This part carries a servo motor's torque into a robot joint's reducer. The motor's shaft is 28 mm across and 50 mm long, with an 8 mm key and an M10 thread in its end. Measured from the motor's face, three 50-tooth gears of module 1.5 lie from 91 to 105 mm, with their centres 49.5 mm off the axis; they must turn 3.125 times slower than the motor. A lip seal for a 40 mm journal keeps the oil in. It sits at 22 to 29 mm in one joint and at 26 to 33 mm in the other, and one part must suit both. From 48 mm on, the reducer's bore is 46 mm. The peak is 23 N m and the top speed about 3,300 rpm. We need 3,000 a year.

50 / 3.125 asks for 16 teeth. They are 16 mm long, which covers the 14 mm gears with 1 mm to spare at each end. Teeth and seal journal both need a hard surface, so the piece is 16MnCr5: turned, slotted, hobbed, case-hardened and ground.

It starts 8 mm from the motor's face, and its 40 mm journal runs on to 53 mm, past both seal positions. The teeth are only 27 mm across, so they pass through the seal when the motor is fitted; a 5 mm cone from 36 mm then opens the lip. A 20 mm neck lets the hob run out.

An 11 mm hole takes a long M10 screw into the shaft's end. A copper sealing ring, 10 x 14 x 1 mm, goes under the screw's head, or oil would creep along the screw and get round the lip seal. The hole leaves 4.5 mm of wall in the neck, where 23 N m makes about 16 MPa of shear. The keyway leaves 2.7 mm under the journal. If it ended in solid metal, 5 mm short of the socket's floor, it couldn't be slotted, as the tool would have no room to run out. So those last 5 mm of the socket are turned out from 28 to 36 mm, as the keyway's corners lie on a 35.5 mm circle. That leaves 2 mm of wall and about 5 MPa of shear there.

CAD program (CadQuery, mm):

```python
"""Main pinion, along z from its open end, which lies 8 mm from the motor's face."""

import math
import cadquery as cq

LEAD = 0.5  # lead-in chamfer of every seat
CLEARANCE = 11  # for the M10 screw into the shaft's end
MOTOR_SHAFT, SHAFT_LENGTH = 28, 50
KEY, KEY_WAY = 8, 3.3
MODULE = 1.5
PINION_TEETH = 16
HUB, SHANK, LENGTH, TEETH_LENGTH = 40, 20, 98, 16
PINION_GAP = 8  # between a motor's face and its pinion
SEAL_LEAD = (5, 36)  # length and small end of the cone that opens the lip
BACKLASH = 0.06  # modules, off each tooth of a gear


def polar(r, angle):
    return r * math.cos(angle), r * math.sin(angle)


def half_tooth(module, teeth, r, pressure=20):
    """Half the angle of an involute tooth at that radius."""
    def involute(angle):
        return math.tan(angle) - angle

    base = module * teeth / 2 * math.cos(math.radians(pressure))
    return (math.pi / 2 - BACKLASH) / teeth + involute(math.radians(pressure)) - involute(math.acos(min(base / r, 1)))


def spur_outline(sketch, module, teeth):
    """A tooth lies on +x."""
    pitch_r = module * teeth / 2
    radii = [pitch_r + module * rise for rise in (-1.25, -0.85, -0.45, 0, 0.5, 1)]
    for k in range(teeth):
        middle = 2 * math.pi * k / teeth
        rising, falling = ([polar(r, middle + side * half_tooth(module, teeth, r)) for r in radii] for side in (-1, 1))
        sketch = sketch.lineTo(*rising[0]) if k else sketch.moveTo(*rising[0])
        sketch = (
            sketch.spline(rising[1:], includeCurrent=True)
            .lineTo(*falling[-1])
            .spline(falling[-2::-1], includeCurrent=True)
        )
    return sketch.close()


# Socket for the motor's shaft, journal for the lip seal, a neck for the hob to run out, and the teeth's blank.
socket = SHAFT_LENGTH - PINION_GAP
journal = socket + 8
lead, small = SEAL_LEAD
teeth_z = LENGTH - TEETH_LENGTH
tip = MODULE * (PINION_TEETH + 2)
reach = MOTOR_SHAFT / 2 + KEY_WAY
relief = math.ceil(2 * math.hypot(reach, KEY / 2))  # clears the keyway's corners, so that the slotting tool can run out

outside = [
    (HUB - 2 * LEAD, 0),
    (HUB, LEAD),
    (HUB, journal - lead),
    (small, journal),
    (SHANK, journal),
    (SHANK, teeth_z),
    (tip, teeth_z),
    (tip, LENGTH - LEAD),
    (tip - 2 * LEAD, LENGTH),
]
inside = [
    (MOTOR_SHAFT + 2 * LEAD, 0),
    (MOTOR_SHAFT, LEAD),
    (MOTOR_SHAFT, socket - 5),
    (relief, socket - 5),
    (relief, socket),
    (CLEARANCE, socket),
    (CLEARANCE, LENGTH - LEAD),
    (CLEARANCE + 2 * LEAD, LENGTH),
]
blank = (
    cq.Workplane("XZ")
    .polyline([(d / 2, z) for d, z in outside + inside[::-1]])
    .close()
    .revolve(360, (0, 0), (0, 1))
)

# A keyway along +x, out to reach from the axis.
keyway = cq.Workplane("XY").box(reach, KEY, socket - 3, centered=(False, True, False))

tooth_gaps = spur_outline(
    cq.Workplane("XY", origin=(0, 0, teeth_z)).circle(HUB), MODULE, PINION_TEETH
).extrude(TEETH_LENGTH)

result = blank.cut(keyway).cut(tooth_gaps)
```
